On top of a tabletop toy robot for children from three years stands a rounded mint antenna. It is the first thing a child grabs and the first thing to hit the floor.

Datum: the top of the head's crown, on the antenna's axis.

- The crown has a hole of 8.6 mm through a thickness of 3.4 mm. Below it is a seat 14.8 mm across, open downwards for at least 10 mm.
- The head comes in a front and a rear half, which meet on the antenna's axis.
- Reach no more than 35 mm above the crown and 25 mm across.
- Hold an upward pull of 90 N, gripped 20 mm above the crown.
- Do no harm to a child who falls on it, and come back to shape after an 850 mm drop on its tip.
- 100,000 a year.

A hard antenna would be a spike and would snap at the crown, so this one is silicone, pressed in a mould that parts through the axis. At 70 Shore A it still bends under a falling child, but resists a pull better than a softer grade.

Above the crown it is a club 30 mm high, swelling from 10.8 mm at the foot to 20 mm. Below, an 8.4 mm neck passes the hole with 0.1 mm a side. The neck is as long as the crown is thick, so nothing rattles.

The pull is the hard part. The neck carries 90 / 55.4 mm² = 1.6 MPa, which such silicone stands. The likelier failure is a flange that folds and slips through. So the flange is 14.4 mm across and 4.5 mm thick, and the whole piece is solid. Silicone stretches a good deal at this load, so the pull must be tested. A sloped upper rim on the flange helps the halves close over it.

The model, in build123d:

```python
"""Antenna. A soft club on z = 0, with a neck and a flange below it that the shells close round. It is solid, so that the flange can't fold and pull through."""

from build123d import *

LEAD_IN = 0.4  # on what enters as the pieces go together
SEAT_PLAY = 0.1  # on each side
CROWN_Z = 170
ANTENNA = ((5.4, 0), (6, 4.5), (7, 9), (9, 14.7), (10, 20.5), (8.7, 26), (5.2, 29), (0, 30))
ANTENNA_HOLE_R, ANTENNA_SEAT_R, ANTENNA_SEAT_Z, ANTENNA_FLANGE_T = 4.3, 7.4, 166.6, 4.5

seat, neck, flange = ANTENNA_SEAT_Z - CROWN_Z, ANTENNA_HOLE_R - SEAT_PLAY, ANTENNA_SEAT_R - 2 * SEAT_PLAY
with BuildPart() as antenna:
    with BuildSketch(Plane.XZ):
        with BuildLine():
            add(Edge.make_spline([Vector(p) for p in ANTENNA], [Vector(0.1, 1), Vector(-1, 0)], scale=False))
            Polyline(ANTENNA[-1], (0, seat - ANTENNA_FLANGE_T), (flange, seat - ANTENNA_FLANGE_T), (flange, seat - 2 * LEAD_IN), (flange - 2 * LEAD_IN, seat), (neck, seat), (neck, 0), ANTENNA[0])
        make_face()
    revolve(axis=Axis.Z)

result = antenna.part
```
